Battery packs in a float must not rattle when it is carried, tipped or dropped on deck. This part fills the gap between a pack and the flat lid over it.

- The pack is five upright cells of 26.2 mm, three in a row and two nested beside them, 430 g in all.
- The gap between cell tops and lid is 4 mm, and cell heights vary a little.
- A pull strap, 28 x 10 mm and 3.5 mm high, lies on the pack. Its centre is 9 mm from the row of three toward the row of two, midway along the row. A hand must find it with the part removed, and it must not be crushed.
- The pack's lead rises over the centre of one end cell, into a grommet with a 14 mm lip.
- One shape has to serve two packs that lie mirrored.
- Two a float, 12 a year.

A fitted plastic block would have to match the cells' height; foam takes up the difference by itself. Springs would do so too, but each cell would need its own, and their metal would lie over the cells' terminals. The sheet is 6 mm thick and is squeezed to 4 mm, a third of its height, so it keeps pressing on a short cell.

The outline follows the outside of the five cells, about 79 x 49 mm, so every cell is held. Two openings are cut in it. A round hole of 16 mm over the end cell lets the lead and the grommet's lip through. A window of 30 x 12 mm leaves 1 mm round the pull strap, which at 3.5 mm high fits under the lid without being pressed.

The pad is flat and the same on both faces, so turning it over gives the mirrored version for the other pack. Laser cutting from sheet needs no tool, which suits a dozen a year.

The part in build123d (millimetres):

```python
"""Foam pad."""

import math
from build123d import *

CELL_D = 26.2
CELL_ROW = CELL_D * math.sin(math.radians(60))
CELLS = [(-CELL_D, 0), (0, 0), (CELL_D, 0), (CELL_D / 2, CELL_ROW), (-CELL_D / 2, CELL_ROW)]
PAD_T = 6
PAD_HOLE = 16
STRAP_AT = (0, 9)
STRAP_L = 28
STRAP_W = 10
STRAP_ROOM = 1


def pack_outline(margin):
    """The outline of the five cells, that far out from their centres."""
    with BuildSketch() as outline:
        Polygon(CELLS[0], *CELLS[2:], align=None)
        offset(amount=margin)
    return outline.sketch


def strap_window():
    with BuildSketch() as window:
        with Locations(STRAP_AT):
            RectangleRounded(STRAP_L + 2 * STRAP_ROOM, STRAP_W + 2 * STRAP_ROOM, 2)
    return window.sketch


with BuildPart() as pad:
    extrude(pack_outline(CELL_D / 2), PAD_T, dir=(0, 0, 1))
    with Locations(CELLS[0]):
        Hole(PAD_HOLE / 2)
    extrude(strap_window(), PAD_T, mode=Mode.SUBTRACT)

result = pad.part
```
